Each side of a prosthetic knee shows the end of its main shaft, and this part covers it so that trousers do not catch. The datum is the shaft's axis on the flat outer face of the frame. A 15 mm washer and a domed screw head, 9.5 mm across, stand 3.95 mm proud there. The raised face is a teardrop: 13.7 mm radius round the axis, narrowing to 2.7 mm radius 20 mm ahead of it. It has two blind holes, 2.5 mm wide and 3.5 mm deep, 12 mm ahead of the axis and 9.3 mm behind. There is 11 mm of room outward. The cap carries no load but gets knocks and rain, and must come off to reach the screw. Make 600 a year, the same for left and right.

A cap that is knocked and pulled off should bend, so it is moulded in TPE with a 1.3 mm wall. The outline follows the teardrop face and overlaps it by 0.3 mm all round.

It is 5.5 mm high. That leaves a ceiling of 4.2 mm inside, 0.25 mm over the screw head. The crown falls toward the tip, where no screw lies beneath, and its edge is rounded by 1.6 mm so that cloth slides over.

Two pegs, 3 mm long, hold it. Each has a ridge of 2.9 mm that squeezes into the 2.5 mm hole, so no screw or glue is needed. The pegs run up to the crown and clear the washer. The outline is symmetrical about its long axis, so one mould serves both sides. Its flanks taper by 6 degrees for release.

CAD program (CadQuery, mm):

```python
"""Axis cap."""

import math
import cadquery as cq


def sin(degrees):
    return math.sin(math.radians(degrees))


def cos(degrees):
    return math.cos(math.radians(degrees))


CAP_R, CAP_TIP, CAP_TIP_R, CAP_HEIGHT, CAP_FALL, CAP_WALL = 14, 20, 3, 5.5, 5, 1.3
CAP_PEGS, PEG_D, PEG_LENGTH = (-12, 9.3), 2.5, 3


def teardrop(plane, inset=0):
    """The axis cap's outline; its tip points along -x of the plane."""
    big, small = CAP_R - inset, CAP_TIP_R - inset
    lean = math.degrees(math.asin((big - small) / CAP_TIP))
    root, tip = (-big * sin(lean), big * cos(lean)), (-CAP_TIP - small * sin(lean), small * cos(lean))
    return (
        cq.Workplane(plane)
        .moveTo(root[0], -root[1])
        .threePointArc((big, 0), root)
        .lineTo(*tip)
        .threePointArc((-CAP_TIP - small, 0), (tip[0], -tip[1]))
        .close()
    )


def turned(profile):
    return cq.Workplane("XZ").polyline(profile).close().revolve(360, (0, 0), (0, 1))


def cap_body(wall=0):
    """The teardrop; its crown falls toward the tip."""
    top = CAP_HEIGHT - wall
    crown = (
        cq.Workplane("XZ", origin=(0, 20, 0))
        .polyline([(20, -1), (20, top), (-10, top), (-30, top - CAP_FALL), (-30, -1)])
        .close()
        .extrude(40)
        .edges(cq.selectors.NearestToPointSelector((-10, 0, top)))
        .fillet(30)
    )
    body = teardrop("XY", wall).extrude(CAP_HEIGHT + 1, taper=6).intersect(crown)
    if not wall:
        # the rim of the crown
        body = body.edges("not |Y").filter(lambda e: e.BoundingBox().zmin > 1).fillet(1.6)
    return body


peg = turned([(0, -PEG_LENGTH), (PEG_D / 2 - 0.3, -PEG_LENGTH), (PEG_D / 2 + 0.2, 1 - PEG_LENGTH), (PEG_D / 2 + 0.2, 1.5 - PEG_LENGTH), (PEG_D / 2 + 0.1, 1.8 - PEG_LENGTH),
              (PEG_D / 2 + 0.1, 0), (PEG_D / 2 + 0.15, CAP_HEIGHT - 1), (0, CAP_HEIGHT - 1)])

result = cap_body().cut(cap_body(CAP_WALL))
for x in CAP_PEGS:
    result = result.union(peg.translate((x, 0, 0)))
```
